Two of these in each rotor of a spin rinse dryer set how far a wafer cassette slides in; the axis rises 10° toward the door, so the cassette, up to 1.5 kg loaded, keeps leaning on them. Each stands in an 8.1 mm hole through the rotor's 8 mm rear plate, 38 or 47 mm from the axis, and forward from that plate's front face a bolt head on the axis reaches 14 mm, its retainer fills a radius of 30 mm, and the front ring begins at 167 mm, while the cassette is 143 mm long with a 2 mm rib on one end, which may face either way. They turn at up to 2,800 rpm in deionised water and nitrogen at 80 °C, and 600 are needed a year.

The stop must keep the cassette off the bolt head without pushing it into the front ring. A height of 20 mm does both: 20 − 14 − 2 = 4 mm remain between bolt and rib, and the cassette's front end lies 167 − 163 = 4 mm behind the ring, or 2 mm at the rib if that faces forward.

It is a plain pin turned from 316L, which stands the water and welds to the plate. The 12 mm body leaves 2 mm to the retainer at the nearer position. An 8 mm spigot, as long as the plate is thick, locates it, and the shoulder between the two sets the height, so the weld doesn't.

The cassette's lean is only 1.5 × 9.81 × sin 10° / 2 = 1.3 N a stop. Spinning loads it more: the 18 g body, 47 mm out, pulls with 72 N, which bends the 8 mm neck to 72 × 10 / 50 = 14 MPa. A 1 mm chamfer takes the sharp edge off the end that meets the cassette.

The part in OpenSCAD (millimetres):

```openscad
// Cassette stop. z = 0 on the front face of the rotor's rear plate; forward, toward the door, is -z.

$fn = 96;

ROTOR_T = 8;
ROD_D = 8;
STOP_H = 20;

rotate_extrude()
    polygon([
        [0, -STOP_H],
        [5, -STOP_H],
        [6, 1 - STOP_H],
        [6, 0],
        [ROD_D / 2, 0],
        [ROD_D / 2, ROTOR_T],
        [0, ROTOR_T]
    ]);
```
